One of two hinged metal halves that close the rear of a shielded jack and drive its wire cap home. In mm, x runs rearward from the jack's face, y from the middle, z from the seam into this half. It turns on 1.9 pins at x 16.3, z 7.5, standing from y ±7.25 to ±7.95, and must snap over them. Over the last 26 degrees it pushes two cap pads (y ±4.4 to ±6.4, z 5 to 8.5) forward 2.4, to x 27.25, with 80 N. The cap's half-round collar, radius 5.45, reaches x 29.7. The other half brings two lock arms, front at x 32.3, with windows at y 5.6 to 7.0, z 4.8 to 6.3. Its seam lips, x 17.5 to 29.9 and out to y ±7.75, reach 0.35 into this half. A glued film, 3.4 by 12 and 0.125 thick, keeps the cut ends of the wires off the roof. This half opens by 60 degrees, until it meets the jack's body. A screened cable of 6 to 8.5 leaves along z = 0 and must be earthed and tied here. Width is limited to 18.5. Yearly need: 1,000,000.

The wing is hinge, cam, lock and shield at once, so I cast it in zinc and nickel plate it. The die parts at the seam; slides core the pivot holes and form the lock teeth.

It is a U, 16.6 wide, with cheeks about 0.8 thick near the seam, less a shallow rebate along it, and a roof of 1.1, or 0.7 in the recess for the film. Zinc this short hardly bends, so slits beside a tongue in the roof free the cheeks. A groove inside each leads to its 2.0 hole, so that it springs only about 0.2 over the pin.

The cams are arcs of radius 12 that end in flats at x 27.2. That is 0.05 inside the pads' home position, so they clamp the cap. Two teeth, 0.9 wide, reach 0.7 past the front of the lock arms at their crests and 0.5 at their catches, which slope 0.2 per mm to hook.

A fixed saddle, 7.6 wide with its crown at z 3.5, carries the braid. It runs to x 37.9, where a flange 0.7 high keeps a cable tie on.

CAD program (FreeCAD, mm):

```python
"""Lower wing. Built above the seam like the upper wing, and turned over in the jack."""

import math

import FreeCAD as App
import Part
from FreeCAD import Vector

DRAFT, CORE_DRAFT = 0.5, 1.0  # the second inside the castings
GAP = 0.05
SIDES = (1, -1)
NOSE_W = 14.5
CAP_X = (20.6, 27.0)
CAP_PAD_H = 0.25
CABLE_D = 8.7
COLLAR_D = 10.9
COLLAR_END = 29.7
WING_W, WING_H, CHEEK_Y, ROOF_T = 16.6, 9.8, 7.5, 1.1
PIVOT_X = 16.3
PIVOT_Z = 7.5
PIN_D = 1.9
PIN_END = 7.95
PIVOT_HOLE = 2.0
PIVOT_SNAP = 0.2  # a groove inside each cheek leads to the hole, so that it springs only this far over its pin
PINCH, PINCH_R = 0.045, 1.7  # round the holes the cheeks press on the body, and earth the wings
CHEEK_FOOT, CHEEK_TOP = (14.05, 3.9), (14.3, 8.7)  # the front edge leans for the die's shut-off
CHEEK_NOTCH = ((16.2, 0), (16.0, 2.5), CHEEK_FOOT)
SEAM_END, WING_END, SEAM_DROP = 30.1, 32.2, 2.2
LIP_T = 0.25
LIP_H = 0.35
LIP_LEAN = 22
ROOF_X = 19.5
TONGUE_X, TONGUE_W = (17.9, 22.5), 13.4  # opening stop of the lower wing; the slits beside it let the cheeks spring
CAM_X, CAM_Z, CAM_R, CAM_NOSE, CAM_TIP, CAM_GAP = CAP_X[1] + CAP_PAD_H - GAP, 6.5, 12.0, (28.3, 1.6), 1.2, 5.0
RECESS_X, RECESS_W, RECESS_DEPTH = (20.4, 24.0), 12.2, 0.4  # over the cut wires
LOCK_X = (32.3, 33.65)
EYE_Y, EYE_Z = (5.6, 7.0), (-6.3, -4.8)
TOOTH_H, TOOTH_CREST, TOOTH_HOOK, TOOTH_PLAY = 0.6, (33.0, 5.6), 0.2, 0.3  # the catches hook by this slope
CAP_LIFT = 0.1  # the shut lower wing lifts the cap by its play
SADDLE_W, SADDLE_T, FLANGE_X = 7.6, 1.2, (37.0, 37.9)
FIXED_SADDLE = (3.5, 2.7, 9.0, 0.7)


def across(size):
    return -size / 2, size / 2


def grown(span, by):
    return span[0] - by, span[1] + by


def block(x, y, z, angle=0):
    """A boss or pocket between limits. With an angle it narrows upward."""
    a, b, height = abs(x[1] - x[0]) / 2, abs(y[1] - y[0]) / 2, z[1] - z[0]
    lean = height * math.tan(math.radians(angle))
    solid = Part.makeWedge(-a, 0, -b, lean - b, lean - a, a, height, b, b - lean, a - lean)
    solid.Placement = App.Placement(Vector(sum(x) / 2, sum(y) / 2, z[0]), App.Rotation(Vector(1, 0, 0), 90))
    return solid


def prism(points, y):
    """An outline of (x, z) points, extruded between two limits in y."""
    outline = Part.makePolygon([Vector(px, y[0], pz) for px, pz in [*points, points[0]]])
    return Part.Face(outline).extrude(Vector(0, y[1] - y[0], 0))


def rod(radius, x, z):
    """A cylinder along x between limits, with its axis at height z."""
    solid = Part.makeCylinder(radius, x[1] - x[0])
    solid.Placement = App.Placement(Vector(x[0], 0, z), App.Rotation(Vector(0, 1, 0), 90))
    return solid


def saddle_bore(saddle, start):
    """The hollow side of a saddle, from start to its end."""
    crown, edge, radius, _ = saddle
    span = (start, FLANGE_X[1])
    return (
        rod(radius, span, crown - radius)
        .common(block(span, across(CABLE_D), (0, crown + 1)))
        .fuse(block(span, across(CABLE_D), (0, edge)))
    )


def make_saddle(saddle, start):
    """The outside of a saddle above the cable from start to the flange that keeps a cable tie on."""
    crown, _, radius, flange = saddle
    tube = rod(radius + SADDLE_T, (start, FLANGE_X[1]), crown - radius)
    rim = rod(radius + SADDLE_T + flange, FLANGE_X, crown - radius)
    corners = [
        Vector(start, s * (SADDLE_W / 2 + lean), z)
        for s, lean, z in ((1, 0.03, 0), (1, -0.07, 9), (-1, -0.07, 9), (-1, 0.03, 0))
    ]
    sides = Part.Face(Part.makePolygon(corners + corners[:1])).extrude(Vector(FLANGE_X[1] - start, 0, 0))
    return tube.fuse(rim).common(sides)


def wing_shell(outline):
    """A wing above the seam: two cheeks with pivot holes, the roof, and the cam that drives the cap."""
    roof, far = WING_H - ROOF_T, FLANGE_X[1]
    profile = prism([*CHEEK_NOTCH, *outline, (SEAM_END, 0)], across(2 * WING_W))
    wing = block((0, far), across(WING_W), (0, WING_H), DRAFT).common(profile)
    # the front and top edges of the cheeks
    edges = [e for e in wing.Edges if abs(e.CenterOfMass.y) > CHEEK_Y and e.CenterOfMass.z > roof + 0.2]
    wing = wing.makeFillet(0.25, edges)

    points = [
        CAM_NOSE,
        (SEAM_END, 0),
        (far, 0),
        (far, WING_H),
        (ROOF_X, WING_H),
        (ROOF_X, roof),
        (CAM_X, roof),
        (CAM_X, CAM_Z),
    ]
    points = [Vector(x, -WING_W, z) for x, z in points]
    start, end = points[-1], points[0]
    chord = end - start
    sagitta = CAM_R - math.sqrt(CAM_R**2 - (chord.Length / 2) ** 2)
    middle = (start + end) * 0.5 + Vector(-chord.z, 0, chord.x) * (sagitta / chord.Length)
    flank = Part.Arc(start, middle, end).toShape()
    cam = Part.Face(Part.Wire(Part.makePolygon(points).Edges + [flank])).extrude(Vector(0, 2 * WING_W, 0))
    corners = (Vector(CAM_X, 0, CAM_Z), Vector(CAM_NOSE[0], 0, CAM_NOSE[1]))
    cam = cam.makeFillet(
        1.0, [min(cam.Edges, key=lambda e: e.CenterOfMass.distanceToPoint(corner)) for corner in corners]
    )

    core = block((0, far), across(2 * CHEEK_Y), (0, WING_H), CORE_DRAFT).cut(cam)
    for s in SIDES:
        core = core.cut(block((0, PIVOT_X + PINCH_R), (s * (NOSE_W / 2 - PINCH), s * WING_W), (PIVOT_Z - PINCH_R, WING_H)))
    groove = block(
        grown((PIVOT_X, PIVOT_X + GAP), PIVOT_HOLE / 2 + 0.1), across(2 * (PIN_END - PIVOT_SNAP + GAP)), (0, PIVOT_Z), DRAFT
    )
    core = core.fuse(groove)

    # The cams draw the wing back, so that the front of the hole bears on the pin.
    pivot_hole = Part.makeCylinder(
        PIVOT_HOLE / 2, 2 * WING_W, Vector(PIVOT_X + (PIVOT_HOLE - PIN_D) / 2, -WING_W, PIVOT_Z), Vector(0, 1, 0)
    )
    recess = block(RECESS_X, across(RECESS_W), (roof, roof + RECESS_DEPTH))
    return wing.cut(core).cut(recess).cut(pivot_hole)


LOWER_OUTLINE = [CHEEK_TOP, (15.9, WING_H), (SEAM_END, WING_H), (WING_END - GAP, 7.8), (WING_END, SEAM_DROP)]

wall = WING_END - 1
wing = wing_shell(LOWER_OUTLINE)
wing = wing.fuse(block((TONGUE_X[0], ROOF_X + 0.5), across(TONGUE_W), (WING_H - ROOF_T, WING_H)))

slits = block((ROOF_X - 1, TONGUE_X[1]), across(2 * CHEEK_Y), (0, WING_H), CORE_DRAFT).cut(
    block(TONGUE_X, across(TONGUE_W), (0, WING_H))
)
wing = wing.cut(slits)
wing = wing.cut(block((CAM_X, WING_END), across(2 * CHEEK_Y), (0, CAM_TIP), DRAFT))
# rebate for the seam lips
wing = wing.cut(block((PIVOT_X - 1, WING_END), across(2 * (CHEEK_Y + LIP_T + GAP)), (0, LIP_H + GAP), LIP_LEAN))
wing = wing.cut(block((CAM_X - 1, COLLAR_END), across(CAM_GAP), (0, WING_H - ROOF_T), DRAFT))

# seat on the cap's collar, which springs the lock
seat = rod(COLLAR_D / 2, (CAM_X, wall), -CAP_LIFT)
wing = wing.cut(seat)
wing = wing.fuse(make_saddle(FIXED_SADDLE, wall)).cut(saddle_bore(FIXED_SADDLE, CAM_X))

# lock teeth; the eye rides over the long back of each
catch = [(x, -EYE_Z[0] - TOOTH_PLAY + TOOTH_HOOK * (x - LOCK_X[0])) for x in (wall, WING_END + TOOTH_H)]
tooth_w = EYE_Y[1] - EYE_Y[0] - 0.5
for s in SIDES:
    tooth = prism(
        [*catch, TOOTH_CREST, (WING_END - 0.1, -EYE_Z[1] + 0.2), (wall, -EYE_Z[1] + 0.2)],
        (s * sum(EYE_Y) / 2 - tooth_w / 2, s * sum(EYE_Y) / 2 + tooth_w / 2),
    )
    wing = wing.fuse(tooth)

result = wing.removeSplitter()
Part.show(result)
```
